At the driven end of a trunnion table, one arm of the cradle rests on a ledge that is bolted to an upright adapter plate, 320 mm wide. Measured from the turning axis and the adapter's face, the arm's underside lies 135 mm below the axis, and the arm reaches out 52 mm. It is held by M12 screws at 0 and ±125 mm across, M10 at ±92 and 10 mm dowels at ±54, all 26 mm out from the face. From the adapter come M12 screws at ±36 and ±108 mm and 10 mm dowels at ±72, 153 mm below the axis. The joint passes 2,400 Nm about the axis, and nothing may swing beyond 250 mm radius. It works in coolant; 50 a year.

A plain bar does the job: C45, milled on all sides, then ground on the two faces that set the cradle's height and squareness.

It is 320 long, 52 deep like the arm, and 36 high. The top M12 holes are drilled to 27, which leaves 9 below. The lower corners swing at √(160² + 171²) = 234, inside the limit.

Screws enter from the top and from the back, and the two sets would meet inside if they lined up. Where they come closest they are 16 or 17 apart along the bar, which leaves 5 of metal.

If the outer M12 screws alone took the torque, the one on the lifting side would pull 2,400 / 0.25 = 9.6 kN.

The top dowel holes are a press fit. Those in the back are 0.03 over size, so the ledge slips off the adapter's pins.

CAD program (CadQuery, mm):

```python
"""Drive ledge."""

import cadquery as cq

PITCH = {10: 1.5, 12: 1.75}
TAP_DRILL = {10: 8.5, 12: 10.2}
DOWEL_PLAY = 0.03  # dowels in blind holes are tight in one piece, and a slip fit in the one that lifts off
FACEPLATE_D = 320
DOWEL_D = 10
DOWEL_GRIP = 10
CRADLE_T = 40
CRADLE_DROP = 95
ARM_W = 52
LEDGE_H, ARM_HOLE_INSET = 36, 26
LEDGE_TOP = -CRADLE_DROP - CRADLE_T
ARM_M12, ARM_M10 = (-125, 0, 125), (-92, 92)
ARM_DOWELS = (-54, 54)
LEDGE_DOWELS = [(x, LEDGE_TOP - LEDGE_H / 2) for x in (-72, 72)]
LEDGE_SCREWS = [(x, LEDGE_TOP - LEDGE_H / 2) for x in (-108, -36, 36, 108)]


def holes(body, plane, places, *steps):
    """Holes at places, down into the plane; each step is (diameter, depth)."""
    for d, depth in steps:
        body = body.copyWorkplane(plane).pushPoints(places).hole(d, depth)
    return body


def tapped(body, plane, places, d, depth):
    """Blind threads, drilled three pitches deeper."""
    return holes(body, plane, places, (d, depth), (TAP_DRILL[d], depth + round(3 * PITCH[d])))


def on_ledge(row):
    return [(-ARM_HOLE_INSET, x) for x in row]


width = FACEPLATE_D
back = cq.Workplane("XY")
top = cq.Workplane("ZX", origin=(0, LEDGE_TOP, 0))

bar = (
    cq.Workplane("XY", origin=(0, LEDGE_TOP - LEDGE_H, -ARM_W))
    .box(width, LEDGE_H, ARM_W, centered=(True, False, False))
    .faces("<Z")
    .edges("|Y")
    .chamfer(2)
)
bar = tapped(bar, back, LEDGE_SCREWS, 12, 22)
bar = tapped(bar, top, on_ledge(ARM_M12), 12, 22)
bar = tapped(bar, top, on_ledge(ARM_M10), 10, 20)
bar = holes(bar, back, LEDGE_DOWELS, (DOWEL_D + DOWEL_PLAY, DOWEL_GRIP + 1))
bar = holes(bar, top, on_ledge(ARM_DOWELS), (DOWEL_D, DOWEL_GRIP))

result = bar
```
